A 260 g lithium pack, 105 x 27 x 44 mm, stands on its long edge at the front of a robot's pelvis, leaning 4° forward with the door that closes on it. Hold it through 30 g falls, 77 N, yet let it slide out forwards. From a point on the pelvis's top face, midway between its sides and 44.7 mm behind its front edge, x left and y back, the pack spans x -39 to 66, and its back starts at y -14. Its lead leaves toward -x, to an XT60E-M panel plug at x -56.5, half way up: body 8.2 x 15.6 mm, screws 25 mm apart. The pelvis offers 4 mm holes at x -25 and 45, y -37, and M3 threads at x ±58, y -6. A screw tip stands 1 mm proud at x 0, y -24. Behind y -9 a circuit board, 100 mm wide, lies 10 mm up. A shelf lies 50 mm up, and behind the door's ends stand two posts, their inner faces at x ±68.6. Four a year.

A leaning box on a level floor, with a plug holder at its side, would be several pieces in metal. Printed in PA12 it is one, and four a year justify no mould. PA12 also insulates the pack.

Five flat walls surround the pack with 0.5 mm of play at its ends and top; the front is open. They are 1.6 mm thick, but for the floor, a wedge that makes up the lean. The upper wall's back edge stays 0.3 mm under the shelf, no more than a print can stray, so sand it down if it rubs. In a fall the pack's 77 N press on the long upper wall. As a cantilever 27 mm deep, with its ends ignored, it sees 77 x 13.5 = 1,040 N mm, or 23 MPa, about half of what PA12 bears.

An 18 mm slot in the end wall lets the lead out. The plug sits in a 3 mm bulkhead beside it. Two 3.6 mm pegs drop into the front holes, where no screwdriver reaches under the pack, and two lugs, 5 mm thick, take M3 screws at the back, outboard of the circuit board. A small recess clears the screw tip.

A fall on the robot's back sets the lugs' thickness. The pack then pushes 22 mm above their middle, and the loose pegs don't hold the front down. So 77 x 22 = 1,690 N mm bend two sections of 10 x 5 mm: 20 MPa if both share it evenly, and more in one of them, as the other hangs on the thin bulkhead. If one took it all, it would see 41; PA12 bears about 48. Lugs of 3.5 mm would see 43 when they share it evenly, and twice that in one alone. M3 x 8 screws still find 3 mm of thread under the 5 mm, and their heads stay 0.7 mm below the plug's flange.

The part in build123d (millimetres):

```python
"""Battery case. Five flat walls round the pack, and a bulkhead that holds its plug behind the door. z = 0 lies on the pelvis"""

import math
from collections import namedtuple
from build123d import *

ANKLE_Z, SHIN, THIGH = 49, 200, 200
KNEE_Z = ANKLE_Z + SHIN
HIP_Z = KNEE_Z + THIGH
Servo = namedtuple("Servo", "half short long flange cover face cover_half hole_x rows end screw horn circle pilot")
LEG = Servo(20.1, 13, 52.1, 20, 23, 25.5, 14, 17.3, (-2, 20, 42), (11, 49), 2.5, 28, 22, 10)
UP, DOWN = (Align.CENTER, Align.CENTER, Align.MIN), (Align.CENTER, Align.CENTER, Align.MAX)
PANEL = 2
PLATE = 3
THICK = 5
CLEAR = {2: 2.2, 2.5: 2.7, 3: 3.4}
SCREW = 2.5
YOKE_RISE = 32
YOKE_TOP = HIP_Z + YOKE_RISE + THICK
BEARING_W = 5
CLAMP_RING_H = 1.5
HUB_FLANGE = 1.3
SHIM_T = 0.7
BEARING_Z = YOKE_TOP + CLAMP_RING_H
YAW_Z = BEARING_Z + BEARING_W + HUB_FLANGE + SHIM_T + LEG.face
CHEST_Y, CHEST_Z, CHEST_LEAN = -57, 723, 4
FLOOR_Z = YAW_Z + LEG.flange
FLOOR_TOP = FLOOR_Z + THICK
BELLY_SPOTS = [(0, -24), (-20, 24), (20, 24)]
BATTERY, BATTERY_X, BATTERY_DROP = (105, 27, 44), 13.5, 177
PAD_GAP = 2
CASE_WALL, CASE_PLAY, LEAD_SLOT, PEG_D, PEG_PLAY = 1.6, 0.5, 18, 4, 0.4  # the battery's case
CASE_PEGS, CASE_LUGS, LUG_T = [(-25, -37), (45, -37)], [(-58, -6), (58, -6)], 5
INLET_X, INLET_BODY, INLET_FLANGE, INLET_SCREWS, BULKHEAD = -56.5, (8.2, 15.6), (12, 34, 3.5), (-12.5, 12.5), 3  # panel plug XT60E-M


def polar(r, angle, centre=(0, 0)):
    return centre[0] + r * math.cos(math.radians(angle)), centre[1] + r * math.sin(math.radians(angle))


def sides(points):
    return list(zip(points, points[1:] + points[:1]))


def heading(a, b):
    return math.degrees(math.atan2(b[1] - a[1], b[0] - a[0]))


def area(points):
    return sum(a[0] * b[1] - b[0] * a[1] for a, b in sides(points)) / 2


def belt(*circles):
    """The face inside a belt that runs anticlockwise round circles (x, y, r); a negative r is a hollow corner."""
    runs = sides(list(circles))
    normals = [heading(a, b) - math.degrees(math.acos((a[2] - b[2]) / math.dist(a[:2], b[:2]))) for a, b in runs]
    edges = []
    for (a, b), before, after in zip(runs, normals[-1:] + normals, normals):
        turn = (after - before) % 360 if a[2] > 0 else -((before - after) % 360)
        if a[2]:
            edges.append(Edge.make_three_point_arc(*(polar(a[2], before + turn * k / 2, a) for k in range(3))))
        edges.append(Edge.make_line(polar(a[2], after, a), polar(b[2], after, b)))
    return Face(Wire(edges))


def profile(corners, r=0):
    """A polygon with rounded corners: (x, y) takes the radius r, (x, y, radius) its own."""
    corners = list(corners) if area(list(corners)) > 0 else list(corners)[::-1]
    circles = []
    for a, b, c in zip(corners[-1:] + corners, corners, corners[1:] + corners[:1]):
        turn = (heading(b, c) - heading(a, b) + 180) % 360 - 180
        radius = math.copysign(b[2] if len(b) > 2 else r, turn)
        circles.append((*polar(radius / math.cos(math.radians(turn / 2)), heading(a, b) + turn / 2 + 90, b), radius))
    return belt(*circles)


def panel(x0, x1, y0, y1, r=0):
    return profile([(x0, y0), (x1, y0), (x1, y1), (x0, y1)], r)


def drill(spots, d):
    with Locations(*spots):
        Hole(d / 2)


def screw_holes(spots, screw=SCREW):
    drill(spots, CLEAR[screw])


def chest_point(drop, depth=0):
    """(y, z) of a point that lies drop down the robot's leaning front and depth behind its face; z counts from the ground."""
    return polar(depth, CHEST_LEAN, polar(drop, CHEST_LEAN - 90, (CHEST_Y, CHEST_Z)))


def battery_bay():
    """The point at x = 0 on the lower edge of the wall behind the pack, which leans with the door: y runs up it and z to the door."""
    return Pos(0, *chest_point(BATTERY_DROP, PANEL + PAD_GAP + BATTERY[1])) * Rot(90 + CHEST_LEAN, 0, 0)


def inlet_place():
    return battery_bay() * Pos(INLET_X, BATTERY[2] / 2, -CASE_WALL)


bay, inlet = (Pos(0, 0, -FLOOR_TOP) * place for place in (battery_bay(), inlet_place()))
left, right, top = BATTERY_X - BATTERY[0] / 2 - CASE_PLAY, BATTERY_X + BATTERY[0] / 2 + CASE_PLAY, BATTERY[2] + CASE_PLAY
back, middle, play = bay * Pos(0, 0, -CASE_WALL), BATTERY[2] / 2, CASE_PLAY / 2
with BuildPart() as part:
    extrude(back * panel(left - CASE_WALL, right + CASE_WALL, -THICK, top + CASE_WALL), amount=BATTERY[1] + CASE_WALL)
    extrude(bay * panel(left, right, 0, top), amount=BATTERY[1], mode=Mode.SUBTRACT)
    chamfer(part.faces().sort_by(Axis(bay))[-1].inner_wires()[0].edges(), CASE_PLAY)
    extrude(back * panel(INLET_X - INLET_FLANGE[0] / 2 - 2, left, -THICK, top + CASE_WALL), amount=BULKHEAD)
    extrude(bay * Pos(0, 0, THICK) * panel(left - THICK, left + 1, middle - LEAD_SLOT / 2, middle + LEAD_SLOT / 2), amount=BATTERY[1], mode=Mode.SUBTRACT)
    with Locations(inlet):
        Box(INLET_BODY[0] + 2 * play, INLET_BODY[1] + 2 * play, BULKHEAD, align=UP, mode=Mode.SUBTRACT)
        with Locations(*[(0, y) for y in INLET_SCREWS]):
            Hole(CLEAR[SCREW] / 2 + 0.1, BULKHEAD)
    split(bisect_by=Plane.XY)
    extrude(Sketch([panel(x - 5, x + 5, y - 7, y + 5, 1) for x, y in CASE_LUGS]), amount=LUG_T)
    screw_holes(CASE_LUGS, 3)
    with Locations(*CASE_PEGS):
        Cylinder((PEG_D - PEG_PLAY) / 2, PLATE, align=DOWN)
    chamfer(part.edges().group_by(Axis.Z)[0], CASE_PLAY)
    with Locations(BELLY_SPOTS[0]):
        Hole(2.2, 1.5)

result = part.part
```
